A low towing vehicle with a welded steel body rolls at its nose on two bought swivel casters. This piece carries them. x runs from the centreline, y rearwards from the front wall's inner face.

- It joins the front wall (y 0) and both side walls (x ±205) for good.
- The casters' plates, 100 × 80 and 4 thick, bear against its underside, centred at x ±140, y 64. Each takes four M8 screws from below, 80 × 60 apart.
- A drive unit behind it turns about x 0, y 278 and sweeps a radius of up to 190.
- Two leads pass up at x 0, y 26, in a rubber grommet for an 18 mm hole.
- Each caster pushes up with about 460 N when the drive unit is lifted off the floor.
- Dry, indoors; 300 a year.

The pad is one flat plate of S235, laser-cut and welded to the three walls. The thickness comes from the caster screws: 8 mm gives an M8 thread one full diameter, so no nuts are needed above. The threads are drilled and tapped after welding, so the heat can't shift the pattern.

It is 410 wide and reaches back to y 118, which is 14 past the casters' plates. The drive unit would strike a straight rear edge, so an arc of radius 195 about the swivel's axis is cut out, 5 clear of the sweep. The nearest caster hole keeps 10 mm of plate to that arc. The cable hole is 18 across. Powder coat goes on with the body.

CAD program (build123d, mm):

```python
"""Caster pad."""

from build123d import *

T4 = 4
T5 = 5
T8 = 8
WIDTH = 420
INNER = WIDTH - 2 * T5
FRONT_Y = 78
SWIVEL_Y = 360
SWING_R = 195
CASTER_X = 140
CASTER_Y = 146
CASTER_PAD_END = 200
CASTER_HOLES = (80, 60)
CABLE_HOLE = 18
PAD_CABLE_Y = 108


def grid(across, along):
    """The four corners of a hole pattern."""
    return [(sx * across / 2, sy * along / 2) for sx in (1, -1) for sy in (-1, 1)]


start = FRONT_Y + T4
with BuildPart() as pad:
    with BuildSketch():
        Rectangle(INNER, CASTER_PAD_END - start, align=(Align.CENTER, Align.MIN))
        with Locations((0, SWIVEL_Y - start)):
            Circle(SWING_R, mode=Mode.SUBTRACT)
        with Locations((0, PAD_CABLE_Y - start)):
            Circle(CABLE_HOLE / 2, mode=Mode.SUBTRACT)
    extrude(amount=T8)
    with Locations((0, CASTER_Y - start)), GridLocations(2 * CASTER_X, 0, 2, 1), Locations(*grid(*CASTER_HOLES)):
        Hole(8 / 2)

result = pad.part
```
